The soundboard of our oud is 2 mm spruce, and its edge shows end grain that dents and soaks up sweat. Design the edging that protects it, one piece per side.

It sits on the bowl's rim, outside the soundboard. From the centreline at the tail, the rim's outer line runs 65 mm straight, then through arcs of 105 mm radius (65 degrees), 235 mm (25 degrees) and 430 mm (47 degrees), and 23 mm straight to the neck joint. The rim and its lining are together 5.2 mm wide, and the soundboard needs at least 4 mm of that for its own glue joint. The player's forearm rests on the edge, so nothing may stand proud of the top or of the bowl. There is no string load to carry. Quantity: 300 a year.

The rim has 5.2 mm to share and the soundboard needs 4 mm of it, so the edging may take 1.2 mm at most. I make it 1 mm wide and 2 mm high, flush with the soundboard's face and the bowl's side.

Rosewood is hard and dense enough to take knocks and sweat at that width. A plain sawn strip about 660 mm long is bent hot to the outline. The tightest arc, 105 mm, is over 100 times the strip's width, so it bends without trouble.

The section is constant from end to end, and the same strip turned over fits the other side. The two meet on the centreline at the tail.

The part in OpenSCAD (millimetres):

```openscad
// Binding.

$fn = 720;

BODY_L = 490;
HEEL_R = 29;
BOWL_ARCS = [[105, 65], [235, 25], [430, 47]];  // radius and angle, from the tail on
TOP_T = 2;
BINDING_T = 1;

// Pose [x, y, heading] at the end of a line (length, 0) or an arc (radius, angle).
function move(pose, size, angle) =
    let (chord = angle == 0 ? size : 2 * size * sin(angle / 2))
    [
        pose[0] + chord * cos(pose[2] + angle / 2),
        pose[1] + chord * sin(pose[2] + angle / 2),
        pose[2] + angle
    ];

// Point at a distance to the left of a pose.
function left_of(pose, inset) =
    [pose[0] - inset * sin(pose[2]), pose[1] + inset * cos(pose[2])];

// Points along tangent lines (length, 0) and arcs (radius, angle), set off to their left by inset.
function chain(steps, inset = 0, pose = [0, 0, 0], i = 0) =
    i == len(steps) ? [left_of(pose, inset)] :
    let (
        size = steps[i][0],
        angle = steps[i][1],
        n = max(1, ceil($fn * angle / 360))
    )
    concat(
        [left_of(pose, inset)],
        [for (k = [1 : 1 : n - 1]) left_of(move(pose, size, angle * k / n), inset)],
        chain(steps, inset, move(pose, size, angle), i + 1)
    );

function reverse(points) = [for (i = [len(points) - 1 : -1 : 0]) points[i]];

BELLY = reverse(chain(BOWL_ARCS))[0];
SHOULDER_ANGLE = BOWL_ARCS[0][1] + BOWL_ARCS[1][1] + BOWL_ARCS[2][1];
SHOULDER = (BODY_L - BELLY[1]) / sin(SHOULDER_ANGLE);
TAIL_FLAT = HEEL_R - BELLY[0] - SHOULDER * cos(SHOULDER_ANGLE);

BOWL_PATH = concat([[TAIL_FLAT, 0]], BOWL_ARCS, [[SHOULDER, 0]]);

module binding() {
    outer = chain(BOWL_PATH);
    inner = reverse(chain(BOWL_PATH, BINDING_T));

    linear_extrude(TOP_T)
        polygon(concat(outer, inner));
}

binding();
```
